Please design the removable floor of a gas oven. It covers an opening of 266 × 340 mm (width × depth) in the oven's bottom, and the datum is the centre of that opening.

The oven is 364 mm wide inside. Its bottom is free from 201 mm in front of the datum to 197 mm behind. Below lies a burner tube, 19 mm thick and running front to back, with its axis 27 mm under the oven's bottom. It burns 1.8 kW from both flanks and is lit by match from above, over a point 118 mm in front of the datum.

The hot gas must rise into the oven. The floor, which gets to about 300 °C, keeps dripping food off the flame. A fitter takes it out through the door to reach the burner. There is a pilot hole for a 4.2 mm screw 182 mm in front of the datum. The same screw holds a bright clip, 20 mm wide, whose flat foot runs 11.5 mm back from it. We need 40,000 a year.

A flat sheet would lie about 18 mm over the tube and warp. I draw the floor as an inverted pan instead, 13 mm high, which stiffens it and puts 31 mm between tube and plate. It is 0.76 mm DC01EK steel, enamelled against fat and heat. Plain DC01 won't do, as hydrogen in it can flake the enamel off after firing.

The raised part is 270 × 344 mm at its foot, just larger than the opening, and the flange round it, 298 × 384 mm, rests on the oven's bottom. Flanks at 25 degrees and 4 mm bends suit drawing and enamel, and wipe clean.

Twenty slots of 22 × 8 mm stand in two rows, 110 mm either side of the middle. Gas rises there from the flames on both flanks, while the plate over the tube stays closed, except for a 14 mm hole through which the match lights it.

One 4.8 mm hole in the front flange takes the screw. The raised part steps back 3 mm there, as the clip's foot would otherwise run into it.

The part in FreeCAD (millimetres):

```python
"""Oven floor."""

import math

import FreeCAD as App
import Part
from FreeCAD import Vector

ENAMELLED = 0.76
CLEAR = 4.8
OVEN_Y = 213
BOX_FLANGE = (298, 384)
FLOOR, FLOOR_H, FLOOR_SLOPE, FLOOR_SLOT_X, CLIP_RECESS = (270, 344), 13, 25, 110, (38, 3)
FLAME_Y = (85, 355)
FIRST_PORT = 10

LIGHTING_Y = FLAME_Y[0] + FIRST_PORT
FLOOR_SCREW_Y = 182

UP = Vector(0, 0, 1)


def pad(size, corner, height):
    """A rounded rectangle."""
    box = Part.makeBox(size[0], size[1], height, Vector(-size[0] / 2, -size[1] / 2, 0))
    upright = [
        e for e in box.Edges if abs(e.Vertexes[0].Point.z - e.Vertexes[-1].Point.z) > 0.01
    ]
    return box.makeFillet(corner, upright)


def tapered(outline, depth, slope):
    """A solid that narrows upwards from an anticlockwise outline of (x, y, radius) corners."""
    inset = depth * math.tan(math.radians(slope))
    points = [Vector(x, y, 0) for x, y, _ in outline]
    faces = []
    sides = []
    for i, (_, _, radius) in enumerate(outline):
        point = points[i]
        before = (point - points[i - 1]).normalize()
        after = (points[(i + 1) % len(points)] - point).normalize()
        turn = math.atan2(before.cross(after).z, before.dot(after))
        way = math.copysign(1, turn)
        tangent = radius * math.tan(abs(turn) / 2)
        inward_before, inward_after = UP.cross(before), UP.cross(after)

        start = point - before * tangent
        end = point + after * tangent
        start_top = start + inward_before * inset + UP * depth
        end_top = end + inward_after * inset + UP * depth
        centre = start + inward_before * (radius * way)

        line = Part.LineSegment(start, start_top).toShape()
        faces.append(line.revolve(centre, Vector(0, 0, way), math.degrees(abs(turn))))
        sides.append((start, start_top, end, end_top))

    for i, (_, _, end, end_top) in enumerate(sides):
        start, start_top = sides[(i + 1) % len(sides)][:2]
        faces.append(Part.Face(Part.makePolygon([end, start, start_top, end_top, end])))

    walls = list(faces)
    for z in (0, depth):
        rim = [
            e for w in walls for e in w.Edges
            if all(abs(v.Point.z - z) < 0.001 for v in e.Vertexes)
        ]
        faces.append(Part.Face(Part.Wire(Part.sortEdges(rim)[0])))

    skin = Part.makeCompound(faces)
    skin.sewShape()
    return Part.makeSolid(skin.Shells[0])


def level_edges(body):
    """The edges that run round the raised part of the pan."""
    return [
        e for e in body.Edges
        if abs(e.Vertexes[0].Point.z - e.Vertexes[-1].Point.z) < 0.01
        and abs(e.CenterOfMass.x) < FLOOR[0] / 2 + 5
        and abs(e.CenterOfMass.y) < FLOOR[1] / 2 + 5
    ]


def drawn_pan(t, outline, size, depth, slope, radius):
    """A pan, bottom up, whose flange lies on z = 0."""
    raised = tapered(outline, depth, slope)
    length, width = size[0] + 80, size[1] + 80
    body = Part.makeBox(length, width, 10, Vector(-length / 2, -width / 2, -10)).fuse(raised)
    body = body.makeFillet(radius, level_edges(body)).Solids[0]
    bottom = min(body.Faces, key=lambda f: f.CenterOfMass.z)
    return body.makeThickness([bottom], t, 1e-4, True, False, 0, 2)


def drawn_oven_floor():
    x, y = FLOOR[0] / 2, FLOOR[1] / 2
    clip_x = CLIP_RECESS[0] / 2
    clip_inner_x = clip_x - CLIP_RECESS[1] / math.tan(math.radians(30))
    clip_y = -y + CLIP_RECESS[1]
    outline = [
        (-x, -y, 28),
        (-clip_x, -y, 12),  # the clip lies here
        (-clip_inner_x, clip_y, 5),
        (clip_inner_x, clip_y, 5),
        (clip_x, -y, 12),
        (x, -y, 28),
        (x, y, 28),
        (-x, y, 28),
    ]
    return drawn_pan(ENAMELLED, outline, FLOOR, FLOOR_H, FLOOR_SLOPE, 4)


def slot(x, y, z, length, width, height):
    """A slot along x, centred on x and y, that rises from z."""
    r = width / 2
    s = length / 2 - r
    a, b = Vector(x - s, y - r, z), Vector(x + s, y - r, z)
    c, d = Vector(x + s, y + r, z), Vector(x - s, y + r, z)
    wire = Part.Wire([
        Part.LineSegment(a, b).toShape(),
        Part.Arc(b, Vector(x + s + r, y, z), c).toShape(),
        Part.LineSegment(c, d).toShape(),
        Part.Arc(d, Vector(x - s - r, y, z), a).toShape(),
    ])
    return Part.Face(wire).extrude(Vector(0, 0, height))


floor = drawn_oven_floor().common(pad(BOX_FLANGE, 20, FLOOR_H + 1))

# hot gas rises here
slots = [
    slot(x, (i - 4.5) * 22, FLOOR_H - 2, 22, 8, 4)
    for x in (-FLOOR_SLOT_X, FLOOR_SLOT_X)
    for i in range(10)
]
# lighting port, straight above the burner's cross-lighting holes
lighting_port = Part.makeCylinder(7, 4, Vector(0, LIGHTING_Y - OVEN_Y, FLOOR_H - 2))
screw_hole = Part.makeCylinder(CLEAR / 2, 4, Vector(0, -FLOOR_SCREW_Y, -2))

result = floor.cut(slots).cut(lighting_port).cut(screw_hole)
Part.show(result)
```
